A welding positioner stands on two rails of hollow section, 60 mm wide and 40 mm high with 5 mm walls, and needs a foot under each rail end, flush with that end. That makes 1,200 feet a year. Each passes up to 3.1 kN to a concrete floor that may be uneven. On the rail's outer side it takes one M12 floor anchor with a 24 mm washer, and a socket must reach the nut beside the rail.

The foot is a flat plate, so it is laser-cut from 10 mm S235, which welds readily to the rail. It measures 110 by 75 mm. Across the rail it shows 10 mm on the inside, a ledge for the weld, and 40 mm outside for the anchor.

The anchor hole lies 24 mm from the rail's face. That leaves 12 mm beside the washer for a socket, and 4 mm between washer and plate edge. At 16 mm the hole lets an M12 anchor sit 2 mm off centre, as drilled concrete often demands.

The thickness follows from an uneven floor. If only the outer edge bears, 3,100 N × 40 mm on a section of 75 × 10² / 6 mm³ gives 99 MPa, under half the steel's yield.

The model, in OpenSCAD:

```openscad
// Foot.

$fn = 96;

FOOT_L = 110;
FOOT_W = 75;
FOOT_T = 10;
FOOT_R = 1;
ANCHOR_D = 16;
ANCHOR_X = 39;
eps = 0.01;

module foot_blank() {
    offset(r = FOOT_R)
        square([FOOT_L - 2 * FOOT_R, FOOT_W - 2 * FOOT_R], center = true);
}

difference() {
    linear_extrude(FOOT_T)
        foot_blank();
    translate([ANCHOR_X, 0, -eps])
        cylinder(d = ANCHOR_D, h = FOOT_T + 2 * eps);
}
```
